A telescoping stand pole is locked by a split nylon collet that is pressed into a cone. This bush provides the cone and is fixed permanently on top of the outer tube, which is 25 mm outside and 22.6 mm inside. From the tube's upper end as datum, the collet's cone measures 23 mm across at 4 mm up and widens upward at 6 degrees to the axis, with contact up to 16 mm. A collar with an M30 x 1.5 internal thread screws on over the outside, its thread reaching from 2 mm below the datum to 16 mm above. Guide shells of 21.8 mm diameter must pass through. The collar presses the collet down with about 0.9 kN, and the pole's load adds 164 N. Yearly need: 20,000, for indoor use.

Cone and thread must run true to each other, so I turn both in one chucking, from thick mild steel tube that can be welded to the pole.

The lower part slips over the tube for 14 mm with 0.2 mm of play and has a 28 mm outside. An inner shoulder rests on the tube's end. The weld goes round the lower rim, well away from the cone. Above the shoulder the bore is 22.6 mm, the same as the tube's, so the guide shells pass.

The cone opens to 25.5 mm at the top, where the wall is thinnest, about 1.2 mm. Leaving friction out, 1.07 kN wedged at 6 degrees makes 10 kN of radial force on some 900 mm², or 11 MPa, and a hoop stress below 120 MPa. The steel yields at 235 MPa. The thread is chamfered at both ends and masked when the pole is coated.

CAD program (FreeCAD, mm):

```python
"""Clutch bush. Heights count from the collar's lower rim, 18 mm below the outer tube's upper end."""

from math import radians, tan
import FreeCAD as App
import Part
from FreeCAD import Vector

OUTER_D = 25
OUTER_WALL = 1.2
BUSH_PLAY = 0.2
COLLAR_H = 45
COLLAR_WALL = 2.5
CLUTCH_M = 30
THREAD_FROM = 16
BUSH_FROM, BUSH_SEAT, BUSH_TO, BUSH_NECK, BUSH_LEAD = 4, 18, 34, 28, 0.5
COLLET_TIP = 23
COLLET_H = 19
CONE = 6
RING_T = 1.5
OUTER_BORE = OUTER_D - 2 * OUTER_WALL
ROOF_AT = COLLAR_H - COLLAR_WALL
RING_AT = ROOF_AT - RING_T
COLLET_AT = RING_AT - COLLET_H
BUSH_MOUTH = COLLET_TIP + 2 * (BUSH_TO - COLLET_AT) * tan(radians(CONE))
BUSH_THROAT = COLLET_AT - (COLLET_TIP - OUTER_BORE) / 2 / tan(radians(CONE))

socket, neck, crest = (OUTER_D + BUSH_PLAY) / 2, BUSH_NECK / 2, CLUTCH_M / 2
points = [
    (socket, BUSH_FROM), (neck, BUSH_FROM), (neck, THREAD_FROM), (crest, THREAD_FROM + crest - neck),
    (crest, BUSH_TO - crest + neck), (neck, BUSH_TO), (BUSH_MOUTH / 2, BUSH_TO),
    (OUTER_BORE / 2, BUSH_THROAT), (OUTER_BORE / 2, BUSH_SEAT + BUSH_LEAD), (OUTER_BORE / 2 + BUSH_LEAD, BUSH_SEAT),
    (socket, BUSH_SEAT),
]
profile = Part.makePolygon([Vector(r, 0, z) for r, z in points + points[:1]])
bush = Part.Face(profile).revolve(Vector(0, 0, 0), Vector(0, 0, 1), 360)

result = bush
Part.show(result)
```
